The shaft joins the rotating bell of a drone motor to two bearings, 8 x 16 x 5 mm. Depths count down from the bell's flat top, which has an 8 mm bore 10 mm deep. The upper bearing lies at 10 to 15 mm and must be tight on the shaft, since it floats in its housing. The lower one, at 32 to 37 mm, is already pressed into its housing, so the shaft has to slide through it. A closed floor lies at 41.8 mm. Above the bell, a propeller hub with a 12 mm bore, 3 mm deep, needs centring. The propeller pulls up with 52 N at 5,600 rpm, and this must reach the lower bearing's underside. The bell has to come out for service, and rain falls on the top. Quantity: 1,200 a year.

Three fits on one 8 mm shaft call for turning and then grinding. It is 8.03 mm in the bell for a press fit, 8.005 mm at the upper bearing and 7.99 mm below, where it has to slide. Stainless 303 turns well and doesn't need a coating that would spoil the fits.

I don't trust the press fit with the thrust. A head of 11.97 x 2.5 mm sits on the bell, so the bell lifts the shaft by its head, and the same head centres the hub. At the bottom a groove for a standard circlip, 7.6 mm in diameter and 0.9 mm wide, leaves 0.5 mm under the bearing for a shim. With the clip off, the bell lifts out.

A 5.5 mm bore from below saves about 7 g. At the groove 21.6 mm² remain, and 52 N make 2.4 MPa there. The bore stops 3.5 mm short of the top, so no rain runs through to the bearings.

CAD program (build123d, mm):

```python
"""Motor shaft. z points up, and the bell's flat top is z = 56. With the circlip off, the bell lifts out. The press in the bell only centres the shaft: its head takes the thrust, and the torque goes from the magnets through the bell."""

import math
from build123d import *

CAN_TOP = 56
COLUMN_TOP = 46
BEARING_BORE = 8
BEARING_W = 5
LOWER_BEARING_Z = 19
SHAFT_RUN, SHAFT_SEAT = BEARING_BORE - 0.01, BEARING_BORE + 0.005  # g6 below, k5 above
SHAFT_END, SHAFT_HEAD_D, SHAFT_HEAD_H, SHAFT_PRESS = 16.5, 12, 2.5, 0.03
SHAFT_BORE, SHAFT_BORE_Z, SHAFT_CENTRE = 5.5, 54, 6.3  # hollow from below; the head stays shut against rain
SHIM_T = 0.5
CLIP_GROOVE = 7.6
CLIP_SLOT = 0.9


def turned(profile):
    with BuildPart() as piece:
        with BuildSketch(Plane.XZ):
            Polygon(*[(d / 2, z) for d, z in profile], align=None)
        revolve(axis=Axis.Z)
    return piece.part


UPPER_BEARING_Z = COLUMN_TOP - BEARING_W
GROOVE_TOP = LOWER_BEARING_Z - SHIM_T
SHAFT_STEPS = [(SHAFT_RUN, UPPER_BEARING_Z - 1), (SHAFT_SEAT, UPPER_BEARING_Z - 0.5), (SHAFT_SEAT, COLUMN_TOP + 0.5), (BEARING_BORE + SHAFT_PRESS, COLUMN_TOP + 1), (BEARING_BORE + SHAFT_PRESS, CAN_TOP)]

run, head = SHAFT_RUN, CAN_TOP + SHAFT_HEAD_H
mouth, tip = ((d / 2) / math.tan(math.radians(angle)) for d, angle in ((SHAFT_CENTRE - SHAFT_BORE, 30), (SHAFT_BORE, 70)))

result = turned([(0, SHAFT_BORE_Z + tip), (SHAFT_BORE, SHAFT_BORE_Z), (SHAFT_BORE, SHAFT_END + mouth), (SHAFT_CENTRE, SHAFT_END), (run - 0.6, SHAFT_END), (run, SHAFT_END + 0.3), (run, GROOVE_TOP - CLIP_SLOT), (CLIP_GROOVE, GROOVE_TOP - CLIP_SLOT), (CLIP_GROOVE, GROOVE_TOP), (run, GROOVE_TOP),
               *SHAFT_STEPS, (SHAFT_HEAD_D - 0.03, CAN_TOP), (SHAFT_HEAD_D - 0.03, head - 0.5), (SHAFT_HEAD_D - 1.03, head), (0, head)])
```
